A hand clamp holds a high-pressure wash lance by its brass inlet and pivots on a rail so that the jet can be aimed. This is the lower jaw, which carries the rest.

Datum: on the clamping screw's axis; x along the jaws, y up that axis.
- Hinge: a 4 mm steel pin at (-17.5, 0.5). The upper jaw's tongue, 9.6 thick, turns on it and reaches 4.5 below it.
- Inlet: 18 mm in diameter, centred at (17.5, 3), smooth for 22 mm of its length.
- Clamping screw: M5, pulling 2 kN into a cross barrel, 9 in diameter and 20 long, at (0, -13).
- Aiming pivot: an M5 stud enters at (-18.4, -19.5) and rises at 17 degrees to x. A 14 mm friction washer beds square round it.
- Wash water and rough handling.
- Yearly quantity: 100.

Screw and inlet lie 17.5 and 35 from the hinge, so 2 kN at the screw grips the brass with 1 kN. The profile is milled from 20 mm 6061-T6 plate; that matches the barrel and fits the 22 mm of smooth inlet. Black paint protects it.

The seat is an 18 mm bore of which the jaw keeps only the part 3 mm or more below centre. The jaws therefore pinch the inlet before they can meet.

A 10 mm slot takes the tongue and leaves two 5 mm cheeks, in which the pin is pressed.

The weakest section is at the barrel, where its hole crosses the screw's 6.5 mm hole. 3 mm of metal stays below the barrel and 4.9 above; at 17.5 N m that gives roughly 40 MPa.

One end is cut flat at 17 degrees as a bed for the washer. The stud's thread there is 10.5 deep, twice its diameter. The bed's lower corner lies 11 mm below the stud's axis; its 2 mm radius leaves 7.4 mm of flat there, and the washer needs 7. With the corner only 7 below, the flat would end at 4.4 and the washer would overhang by 2.6.

The part in CadQuery (millimetres):

```python
"""Fixed jaw."""

import math
import cadquery as cq

UP, REAR = (0, 0, 1), (0, 1, 0)
PITCH = {2: 0.4, 3: 0.5, 4: 0.7, 5: 0.8, 6: 1, 8: 1.25}
PRESS = 0.02
JAW_TURN = 17
JAW_T = 20
JAW_MID = (24.25, 13.25)
JAW_PIVOT, JAW_SEAT, BARREL_Y, BARREL_D, PIVOT_D, TONGUE = (-17.5, 0.5), (17.5, 3), 13, 9, 4, 9.6
WASHER_T = 1
AIM_TAP = 10.5
INLET_D = 18


def drill(mouth, way, d, depth):
    return cq.Workplane(cq.Plane(origin=mouth, normal=way)).circle(d / 2).extrude(depth)


def tap_blind(mouth, way, m, depth):
    return drill(mouth, way, m, depth).union(drill(mouth, way, m - PITCH[m], depth + 2 * PITCH[m]))


def outline(points):
    """A sketch through (x, y) corners; a third number rounds that corner."""
    corners = [p[:2] for p in points]
    sketch = cq.Sketch().polygon(corners + corners[:1])
    for x, y, r in (p for p in points if len(p) == 3):
        sketch = sketch.reset().vertices(cq.selectors.NearestToPointSelector((x, y, 0))).fillet(r)
    return sketch.reset()


def spun(point, angle):
    x, y = point
    a = math.radians(angle)
    return x * math.cos(a) - y * math.sin(a), x * math.sin(a) + y * math.cos(a)


def in_jaw(x, z):
    """From the aim screw's seat on the bar into the jaws' own axes."""
    return spun((x - JAW_MID[0], z - JAW_MID[1]), JAW_TURN)


JAW_FACE = BARREL_Y + 6.5
AIM_MOUTH, AIM_WAY = (*in_jaw(WASHER_T, 0), 0), (*spun((1, 0), JAW_TURN), 0)
EAR_R = 5.5


def make_fixed_jaw():
    (px, py), (sx, sy) = JAW_PIVOT, JAW_SEAT
    # the first corner lies low enough for its rounding to clear the friction washer
    profile = outline([
        (*in_jaw(WASHER_T, -11), 2),
        (-7, -JAW_FACE - 1, 8),
        (7, -JAW_FACE - 1, 12),
        (26, -13, 10),
        (sx + 13, sy - 4, 1.5),
        (sx, sy - 3),
        (7, -1.5, 3),
        (-3, -4.5, 5),
        (px + EAR_R + 2, py - 4, 4),
        (px + EAR_R - 1, py + EAR_R + 1, 4),
        (*in_jaw(WASHER_T, 24.5), 4),
    ])
    slot = (
        cq.Workplane("XY")
        .box(33, 20, TONGUE + 0.4, centered=(False, False, True))
        .edges("|Y")
        .fillet(4.5)
        .translate((px - 20, py - EAR_R - 1, 0))
    )
    return (
        cq.Workplane("XY", origin=(0, 0, -JAW_T / 2))
        .placeSketch(profile)
        .extrude(JAW_T)
        .cut(slot)
        .cut(drill((0, -BARREL_Y, -JAW_T / 2), UP, BARREL_D, JAW_T))
        .cut(drill((sx, sy, -JAW_T / 2), UP, INLET_D, JAW_T))
        .cut(drill((px, py, -JAW_T / 2), UP, PIVOT_D - PRESS, JAW_T))
        .cut(drill((0, -JAW_FACE - 2, 0), REAR, 6.5, JAW_FACE + 2))
        .cut(tap_blind(AIM_MOUTH, AIM_WAY, 5, AIM_TAP))
    )


result = make_fixed_jaw()
```
